Design the platform that carries the battery and the solar panel's mast on a toy car. It lies on two rails, each 10 mm wide, with centres 55 mm apart. Taking the battery holder's centre as datum, the rails end 17.5 mm behind it; the holder measures 32 mm along the car and 57 mm across. The mast stands 25 mm ahead, midway between the rails. Its slit tenon is 4.9 mm across and 4.5 mm long, under a 45° shoulder that must seat at 5.4 mm diameter in the top face. The mast body is 5.5 mm across. Wheels turn beside the platform and can come within 33.5 mm of the car's centreline. A hand presses down with 50 N, spread over the surface. Make 50,000 a year for dry indoor use.

Plywood suits this part because a press-fitted tenon would tend to split a thin solid board along its grain. The deck is 50 mm along the car, 66 mm across and 4 mm thick. Its edge stays 0.5 mm from a wheel at the end of its travel.

With 50 N taken at mid-span, the moment is 50 × 55/4 = 688 N·mm. Across the mast hole the section modulus is 45.2 × 4²/6 = 120 mm³, so the stress is 5.7 MPa, low for plywood.

The mast hole is 4.8 mm, 0.1 mm under the tenon, and is drilled and reamed in a jig because the grip depends on it. A countersink to 5.4 mm seats the shoulder. The hole lies 7.5 mm from the front edge, which leaves 5.1 mm of wood there and 6.25 mm between mast and battery holder.

The blank is cross-cut from ripped strip and barrel-sanded.

CAD program (build123d, mm):

```python
"""Deck. The origin is the middle of its underside, x runs forward and z up; the battery holder's centre is at x = -7.5."""

from build123d import *

LEAD_IN = 0.3  # width of the countersink round the mast hole
DECK_L, DECK_W, DECK_T = 50, 66, 4
MAST_INSET = 7.5  # from the deck's front edge
MAST_HOLE = 4.8
MAST_OFFSET = DECK_L / 2 - MAST_INSET
UP = (Align.CENTER, Align.CENTER, Align.MIN)

with BuildPart() as deck:
    Box(DECK_L, DECK_W, DECK_T, align=UP)
    with Locations((MAST_OFFSET, 0, DECK_T)):
        CounterSinkHole(MAST_HOLE / 2, MAST_HOLE / 2 + LEAD_IN, counter_sink_angle=90)

result = deck.part
```
